A small diaphragm pump hangs under the plastic tank of a spraying drone. Its feet don't match the tank's threads, so something has to join the two. Datum: the middle of the four threads.

- Tank: a flat floor with four M4 inserts on 122 x 58 mm. Moulding shrinkage moves each by up to 1.5 mm, toward or away from the middle.
- Pump: 330 g, feet 4 mm thick, with 3.4 mm holes on 64 x 60 mm about the same middle. M3 x 8 screws come from below and must not touch the tank.
- The pump runs at about 3000 rpm and shakes.
- It must come off without disturbing the tank's threads.
- Spray and mud; 300 a year; every gram flies.

The M3 screws set the thickness. They reach 8 − 4 = 4 mm into the bracket, so a 5 mm plate gives them that much thread and keeps 1 mm between their tips and the tank.

The plate is flat, so it is laser cut from 5052-H32, which resists wet chemicals. The pump's holes are drilled and tapped in a jig.

It measures 140 x 74 mm. A 100 x 44 mm window takes out 59 g and leaves strips 15 mm wide for the pump's threads and 20 mm wide at the ends.

The tank's screws pass slots, 7.5 x 4.5 mm, that point at the middle. They give each M4 screw 1.75 mm either way along the line in which the tank shrinks, yet little play across it.

The pump's shaking would work plain screws loose, and there is no room for lock nuts. All eight screws, M3 and M4, are therefore set with medium thread lock, which still lets a hand key undo them.

The part in FreeCAD (millimetres):

```python
"""Pump bracket."""

from math import atan2, degrees, sqrt
import FreeCAD as App
import Part
from FreeCAD import Vector

SHRINK_SLOT = (7.5, 4.5)  # screws into the tank pass through slots, as its shrinkage varies
PUMP_HOLES = (64, 60)
BRACKET, BRACKET_T, BRACKET_R, BRACKET_HOLES, BRACKET_WINDOW = (140, 74), 5, 6, (122, 58), (100, 44)


def mirrored(points):
    return [(s * x, y) for x, y in points for s in (1, -1)]


def corners(width, length):
    return mirrored([(width / 2, length / 2), (width / 2, -length / 2)])


def toward_middle(points):
    """Places whose x axes point straight away from the middle of the pattern."""
    middle = sum(y for _, y in points) / len(points)
    return [
        App.Placement(Vector(x, y, 0), App.Rotation(Vector(0, 0, 1), degrees(atan2(y - middle, x))))
        for x, y in points
    ]


def rounded_plate(width, length):
    plate = Part.makeBox(width, length, BRACKET_T, Vector(-width / 2, -length / 2, 0))
    upright = [e for e in plate.Edges if abs(e.CenterOfMass.z - BRACKET_T / 2) < 1e-6]
    return plate.makeFillet(BRACKET_R, upright)


def slot(length, width):
    r = width / 2
    x = length / 2 - r
    outline = Part.Wire([
        Part.LineSegment(Vector(-x, -r, 0), Vector(x, -r, 0)).toShape(),
        Part.Arc(Vector(x, -r, 0), Vector(x + r, 0, 0), Vector(x, r, 0)).toShape(),
        Part.LineSegment(Vector(x, r, 0), Vector(-x, r, 0)).toShape(),
        Part.Arc(Vector(-x, r, 0), Vector(-x - r, 0, 0), Vector(-x, -r, 0)).toShape(),
    ])
    return Part.Face(outline).extrude(Vector(0, 0, BRACKET_T))


bracket = rounded_plate(*BRACKET).cut(rounded_plate(*BRACKET_WINDOW))
for place in toward_middle(corners(*BRACKET_HOLES)):
    bracket = bracket.cut(slot(*SHRINK_SLOT).transformed(place.toMatrix()))
for x, y in corners(*PUMP_HOLES):
    bracket = bracket.cut(Part.makeCylinder(3 / 2, BRACKET_T, Vector(x, y, 0)))

result = bracket
Part.show(result)
```
